A cover for the front of a robot car's electronics, which also carries the tilting camera. Datum: ground midway between the axles, x forward, mm.

The deck below has its top at z 68.5 and is 122 wide. Its side tabs have outer faces at y ±59.5 and M3 nuts at x 75, z 85.5. The next cover starts at x 70.7.

Camera hinges and a stay need a face that leans back 20° from x 107.4, z 69.7. Measured up that face: stay, M3 at 12, y ±9.2, from behind; hinges, M2 at 21.5, y ±16.5 and ±24.5, in front; hinge axis at 28. The camera's bracket, y ±12, dips behind the face to 23 and must strike its back to end the upward tilt. Nothing may rise above 24.8 there, or the hinges' moving plates hit it at the full 20° downward tilt.

Tilting by hand puts 0.2 N·m on the face. 2,000 a year, indoors, visible.

The camera needs one stiff leaning face and the deck needs two upright sides, so I wrap a single 1.52 mm strip of 5052 round the front. It has four bends and no joint at the corners.

The 0.2 N·m from the hinges is easily carried. Counting only the 56 mm across both hinges, less four 2.2 mm holes, 200/18 gives about 11 MPa.

The face rises 24.5 mm. That is 1.5 mm past the bracket's lower edge, so it backs up the hinges' own upper stop without an extra part, and it still ends 0.3 mm below the 24.8 at which the hinges' moving plates would hit it. A facet at 30° to the side joins face and flank on each side; each facet has two slanted windows.

The lower edge stays clear of the deck, so that only the screws locate the cover, and the flanks end 0.6 mm ahead of the next one. Laser, brake and grey anodising give the visible finish.

CAD program (build123d, mm):

```python
"""Cowl."""

from math import copysign, cos, radians, sin, tan
from build123d import *

SKIN = 1.52
CLEAR = {2: 2.2, 2.5: 2.8, 3: 3.4, 4: 4.3}  # clearance holes
HALF = 61
TUB_TOP = 67
DECK_Z = TUB_TOP + SKIN
SEAM_X = 71
SEAM_GAP = 0.6
COWL_SCREW_XZ = (75, 85.5)
COWL_X, COWL_Z, COWL_LEAN, COWL_H, COWL_KNEE_X, COWL_FACET = 107.4, 69.7, 20, 24.5, 86.5, 30
COWL_SCREW_Y = 9.2
COWL_SCREW_UP = 12
HINGE_LEAF = 0.9
LEAF_SCREW_UP = 21.5
LEAF_SCREW_Y = (16.5, 24.5)
UP = (0, 0, 1)
LEFT = (0, 1, 0)
RIGHT = (0, -1, 0)
SIDES = (1, -1)


def side(y):
    return Plane.XZ.offset(-y)


def seat(at, way):
    """Where a screw's head bears, and the way that it looks."""
    return Location(Plane(origin=at, z_dir=way))


COWL = Plane(origin=(COWL_X, 0, COWL_Z), x_dir=LEFT, z_dir=(cos(radians(COWL_LEAN)), 0, sin(radians(COWL_LEAN))))
COWL_SIDE_SEATS = [seat((COWL_SCREW_XZ[0], s * HALF, COWL_SCREW_XZ[1]), (0, s, 0)) for s in SIDES]
COWL_FRONT_SEATS = [Location(COWL) * Pos(s * COWL_SCREW_Y, COWL_SCREW_UP) for s in SIDES]
LEAF_SEATS = [Location(COWL) * Pos(s * y, LEAF_SCREW_UP, HINGE_LEAF) for s in SIDES for y in LEAF_SCREW_Y]


def panel(plane, t, points, windows=(), radius=1):
    """One flat of a sheet piece, about its middle plane. Corners (u, v) are rounded by radius; (u, v, r) has its own."""
    with BuildSketch(plane.offset(-t / 2)) as flat:
        with BuildLine():
            FilletPolyline(*[p[:2] for p in points], radius=[p[2] if len(p) > 2 else radius for p in points], close=True)
        make_face()
        for window in windows:
            with BuildLine():
                FilletPolyline(*[p[:2] for p in window], radius=[p[2] if len(p) > 2 else 0.5 for p in window], close=True)
            make_face(mode=Mode.SUBTRACT)
    extrude(flat.sketch, t, dir=plane.z_dir)


class Bend:
    """The bend between two flats, given by their middle planes: from abreast of a to abreast of b, hollow toward inside."""

    def __init__(self, first, second, t, a, b, inside):
        n1, n2 = (p.z_dir * copysign(1, (Vector(inside) - p.origin).dot(p.z_dir)) for p in (first, second))
        line = Plane(first.origin + n1 * 1.5 * t, z_dir=n1).intersect(Plane(second.origin + n2 * 1.5 * t, z_dir=n2))
        way = n1.cross(n2).normalized()
        self.ends = [line.position + way * (Vector(p) - line.position).dot(way) for p in (a, b)]
        self.section = Face(Wire.make_polygon([self.ends[k] - n1 * r for k, r in ((0, t), (1, t), (1, 2 * t), (0, 2 * t))]))
        self.axis, self.angle, self.t = Axis(self.ends[0], way), n1.get_angle(n2), t

    def on(self, plane):
        """Its two ends in a flat's outline."""
        return [(p.X, p.Y, 0) for p in map(plane.to_local_coords, self.ends)]

    def let_in(self, plane, edge, ends=(True, True)):
        """Its ends with a relief beside each, out to the flat's edge, which runs at v = edge"""
        (u0, v, _), (u1, _, _) = self.on(plane)
        w, root, r = copysign(self.t, u1 - u0), v - copysign(1.5, edge - v), 0.4 * self.t
        before = [(u0 - w, edge, 0.5), (u0 - w, root, r), (u0, root, r)] if ends[0] else []
        after = [(u1, root, r), (u1 + w, root, r), (u1 + w, edge, 0.5)] if ends[1] else []
        return [*before, (u0, v, 0), (u1, v, 0), *after]


def form(*bends):
    for bend in bends:
        revolve(bend.section, bend.axis, bend.angle)


def pierce(seats, d, reach=5):
    with Locations(*seats):
        Hole(d / 2, reach)


t, inside, turn, lean = SKIN, (0, 0, DECK_Z), radians(COWL_FACET), radians(COWL_LEAN)
front, flank, normal = COWL.offset(-t / 2), side(t / 2 - HALF), COWL.z_dir * sin(turn) + Vector(RIGHT) * cos(turn)
facet = Plane(origin=(COWL_KNEE_X, -HALF, COWL_Z), x_dir=Vector(UP).cross(normal), z_dir=normal).offset(-t / 2)
corner = Bend(front, facet, t, COWL.origin, COWL.from_local_coords((0, COWL_H)), inside)
knee = Bend(facet, flank, t, (COWL_KNEE_X, 0, COWL_Z), (COWL_KNEE_X - 23.5 * tan(lean), 0, COWL_Z + 23.5), inside)
windows = [[(u, v), (u + 6.4, v), (u + 4.5, v + 6.4), (u - 1.9, v + 6.4)] for u, v in ((6.3, 1.9), (2.7, 13.9))]
with BuildPart() as cowl:
    panel(front, t, [(0, 0, 0), *corner.on(front), (0, COWL_H, 0)])
    panel(facet, t, [*corner.on(facet), (13, 24.6), (8.5, 24.6), (6.4, 23), *reversed(knee.on(facet))], windows)
    panel(flank, t, [*knee.on(flank), (SEAM_X + SEAM_GAP / 2, 91.5), (SEAM_X + SEAM_GAP / 2, 76.5), (76, COWL_Z)])
    form(corner, knee)
    mirror(about=Plane.XZ)
    pierce([*COWL_SIDE_SEATS, *COWL_FRONT_SEATS], CLEAR[3], 2)
    pierce(LEAF_SEATS, CLEAR[2])

result = cowl.part
```
